This rail closes one end of a robot gripper's frame; we need 80 a year. Measure from the middle of its axis.

It sits between two long rails, 40 mm square, extruded with a 14 mm core and a 27 mm wide, 1.6 mm deep channel in every face. Their inner faces are 320 mm apart. An M16 flange bolt comes through each on the axis, its tip ending 133 mm from the middle.

A sensor post hangs below at 115 mm. Its collar has a 16.9 mm spigot, 8 mm long, and flats 26.6 mm apart that must stop it turning. An M10 screw from above holds it at 30 N m. Its 5.5 mm head and 18 × 1.6 mm washer must stay below the rail's top face. Hoses get tied underneath at 45 mm either side of the middle.

The worst cup load bends the rail with 150 N m.

The long rails' profile suits this piece too, so it needs no die of its own: 6063-T6, sawn. Its 14 mm core is the tapping size for M16, so each end is simply threaded 32 mm deep and the bolt engages 28 mm.

Each end has a tongue 26.6 mm high and 1.3 mm long. It enters the long rail's channel and stops the rail from turning, and the 0.3 mm left at its tip lets the shoulders seat 320 mm apart.

The post's flats lie in the lower channel and its spigot in a 17 mm hole, 9 mm deep. Above, a 19 mm seat is sunk to 12 mm over the axis: 5 mm of metal stays above the core, and the screw's head ends at 19.1 mm, under the top face at 20 mm. The screw's 15 kN presses on 159 mm², or 94 MPa. Bending there gives about 35 MPa.

Of the five 17 mm cross holes at 45 mm pitch, two take the hose ties.

The model, in CadQuery:

```python
"""End rail."""

import cadquery as cq

LEAD = 0.5  # lead-in chamfer
CORE = {4: 3.3, 5: 4.2, 6: 5.0, 8: 6.8, 10: 8.5, 12: 10.2, 16: 14.0}
CLEAR = {4: 4.5, 5: 5.5, 6: 6.6, 8: 9.0, 10: 11.0, 12: 13.0}
SINK = {6: 11.0, 8: 14.0, 10: 19.0}
FRAME_W = 400
RAIL, RAIL_R, CHANNEL, CHANNEL_DEEP = 40, 1, 27, 1.6
RAIL_BORE, VOID, VOID_AT = CORE[16], 6, 13.5
PITCH = 45
HOLE = 17
END_HOLES = 5
FLOOR = RAIL / 2 - CHANNEL_DEEP
END_L = FRAME_W - 2 * RAIL
TONGUE, TONGUE_W, END_THREAD = 1.3, CHANNEL - 0.4, 32
POST_Y, POST_PILOT = 115, 9
POST_SCREW = 10
POST_SEAT = RAIL_BORE / 2 + 5


def rail_section():
    return (
        cq.Sketch()
        .rect(RAIL, RAIL)
        .vertices()
        .fillet(RAIL_R)
        .reset()
        .push([(-RAIL / 2, 0), (RAIL / 2, 0)])
        .rect(2 * CHANNEL_DEEP, CHANNEL, mode="s")
        .reset()
        .push([(0, -RAIL / 2), (0, RAIL / 2)])
        .rect(CHANNEL, 2 * CHANNEL_DEEP, mode="s")
        .reset()
        .circle(RAIL_BORE / 2, mode="s")
        .reset()
        .rarray(2 * VOID_AT, 2 * VOID_AT, 2, 2)
        .circle(VOID / 2, mode="s")
        .reset()
    )


def stations(count):
    return [(k - (count - 1) / 2) * PITCH for k in range(count)]


rail = cq.Workplane("YZ").placeSketch(rail_section()).extrude(END_L / 2 + TONGUE, both=True)

# tongues
rail = rail.cut(
    cq.Workplane("XZ")
    .rarray(END_L + 2 * TONGUE, TONGUE_W + RAIL, 2, 2)
    .box(2 * TONGUE, RAIL, RAIL)
)

# side holes, right through, with a lead-in at both mouths
rail = (
    rail.copyWorkplane(cq.Workplane("XZ", origin=(0, -RAIL / 2, 0)))
    .pushPoints([(x, 0) for x in stations(END_HOLES)])
    .hole(HOLE)
    .edges("%CIRCLE")
    .filter(lambda e: abs(abs(e.Center().y) - FLOOR) < 0.01)
    .chamfer(LEAD)
)

# end threads
for plane, end in (("ZY", -1), ("YZ", 1)):
    rail = (
        rail.copyWorkplane(cq.Workplane(plane, origin=(end * (END_L / 2 + TONGUE), 0, 0)))
        .pushPoints([(0, 0)])
        .cskHole(16, 16 + 2 * LEAD, 90, depth=END_THREAD)
    )

# post screw: clearance, head sink from above, pilot from below
rail = (
    rail.copyWorkplane(cq.Workplane("XY", origin=(POST_Y, 0, FLOOR)))
    .pushPoints([(0, 0)])
    .hole(CLEAR[POST_SCREW])
    .copyWorkplane(cq.Workplane("XY", origin=(POST_Y, 0, FLOOR)))
    .pushPoints([(0, 0)])
    .cskHole(SINK[POST_SCREW], SINK[POST_SCREW] + 2 * LEAD, 90, depth=FLOOR - POST_SEAT)
    .copyWorkplane(cq.Workplane("YX", origin=(POST_Y, 0, -FLOOR)))
    .pushPoints([(0, 0)])
    .cskHole(HOLE, HOLE + 2 * LEAD, 90, depth=POST_PILOT)
)

result = rail
```
